Lower surface of a small drone's left wing. The aerodynamic lines are frozen; how to make the skin is yours.

From the root's leading edge, x outboard, y aft, z up:
- root trailing edge: y 203, z -10.6
- tip, at x 567: leading edge y 322.5, z -9; trailing edge y 470.5, z -5
- section: standard four-digit thickness, 9%, plus 0.4u mm on each side, which makes the trailing edge 0.8 mm thick, on a camber line of 0.2u(1-u)(0.6-u) chords, with straight lines from root to tip

The upper skin meets yours at both edges. Start 0.15 mm outboard of the root. Ribs and a 1.5 mm foam sheet, held by three webs, are glued inside and follow your inner face. A spar takes the bending. A 3 mm air probe leaves the leading edge at x 317.

At 5 g the panel lifts 40 N. Skins reach 45 °C in the sun. Every gram counts. 150 a year.

The foam sheet stiffens the surface and the spar carries the bending. The skin, glued to the upper one along both edges, closes the section and carries most of the twist. That asks little: at the root, which encloses some 2,500 mm², a torque of 1 N m gives a shear stress of 1000 / (2 x 2,500 x 0.3) = 0.7 MPa. Beyond that the skin has to be smooth, tough and light. ABS sheet, vacuum-formed and trimmed, suits this: the lower half is open and shallow, and draws off a simple mould.

The finished wall is 0.3 mm. Over some 1,000 cm² that is about 31 g; 0.5 mm would add 21 g. A wall this thin would buckle alone, so it depends on the foam being glued over almost its whole face.

The skin ends on the chord line at the leading and trailing edges. Each seam then lies at the edge of the section, and both halves release from their moulds. The root edge stops 0.15 mm outboard, which leaves the gap that the removable wing needs.

At the probe, a notch 4 mm wide and 3.5 mm deep with a round end clears the 3 mm tube without a sharp corner where a thin skin would tear.

The part in CadQuery (millimetres):

```python
"""Left lower skin, in the aircraft's coordinates: the root's leading edge, the brief's datum, lies at (63, 37.5, 101)."""

import math
import cadquery as cq
from cadquery import Vector

WING_WALL = 0.3
ROOT_X, TIP_X = 63, 630
ROOT_GAP = 0.3
ROOT_LE, ROOT_TE = Vector(ROOT_X, 37.5, 101), Vector(ROOT_X, 240.5, 90.4)
TIP_LE, TIP_TE = Vector(TIP_X, 360, 92), Vector(TIP_X, 508, 96)  # 4.5 degrees of washout
FOIL_THICK, FOIL_CAMBER, FOIL_REFLEX = 0.09, 0.2, 0.6  # reflexed section
FOIL_EDGE = 0.4  # half the trailing edge's thickness
FOIL_POINTS = 16
PROBE_X = 380
PROBE_NOTCH = 4


def foil_height(u, chord, side, fat=1.0):
    """Height of the upper (side 1) or lower (-1) surface over the chord line, at the fraction u of the chord."""
    half = 5 * FOIL_THICK * (0.2969 * u**0.5 - 0.126 * u - 0.3516 * u**2 + 0.2843 * u**3 - 0.1036 * u**4)
    return chord * fat * (FOIL_CAMBER * u * (1 - u) * (FOIL_REFLEX - u) + side * half) + side * FOIL_EDGE * u


def foil_side(le, te, side, depth=0.0, up=Vector(0, 0, 1), fat=1.0, edge=0.1):
    """Points from the leading to the trailing edge on one side of the section, `depth` under the surface, ending where its half thickness is `edge`."""
    chord, along = (te - le).Length, (te - le).normalized()
    end = next(u / 500 for u in range(500, 0, -1) if sum(s * foil_height(u / 500, chord, s, fat) for s in (1, -1)) / 2 - depth >= edge - 1e-6)
    points = [le + along * (depth * 1.15)]
    for k in range(1, FOIL_POINTS + 1):
        u = end * (k / FOIL_POINTS) ** 2
        rise = (foil_height(u, chord, side, fat) - foil_height(u * 0.99, chord, side, fat)) / (0.01 * u * chord)
        sink = depth / math.hypot(1, rise)
        points.append(le + along * (u * chord + side * rise * sink * 1.15) + up * (foil_height(u, chord, side, fat) - side * sink))
    return points


def spline(points):
    return cq.Edge.makeSpline(points, parameters=list(range(len(points))))


def wing_edges(x):
    t = (x - ROOT_X) / (TIP_X - ROOT_X)
    return ROOT_LE + (TIP_LE - ROOT_LE) * t, ROOT_TE + (TIP_TE - ROOT_TE) * t


def wing_skin(side):
    sections = []
    for x in (ROOT_X + ROOT_GAP / 2, TIP_X):
        le, te = wing_edges(x)
        outer, inner = foil_side(le, te, side), foil_side(le, te, side, WING_WALL, edge=0.35)
        sections.append(
            cq.Wire.assembleEdges(
                [
                    spline(outer),
                    cq.Edge.makeLine(outer[-1], te),
                    cq.Edge.makeLine(te, inner[-1]),
                    spline(inner[::-1]),
                    cq.Edge.makeLine(inner[0], outer[0]),
                ]
            )
        )
    return cq.Solid.makeLoft(sections, True)


PROBE_AT = wing_edges(PROBE_X)[0]


def probe_notch():
    r = PROBE_NOTCH / 2
    return (
        cq.Workplane("XY", origin=(PROBE_AT + Vector(0, 1.5, -20)).toTuple())
        .moveTo(-r, -6.5)
        .lineTo(-r, 0)
        .threePointArc((0, r), (r, 0))
        .lineTo(r, -6.5)
        .close()
        .extrude(40)
    )


side = -1

result = cq.Workplane(obj=wing_skin(side)).cut(probe_notch())
```
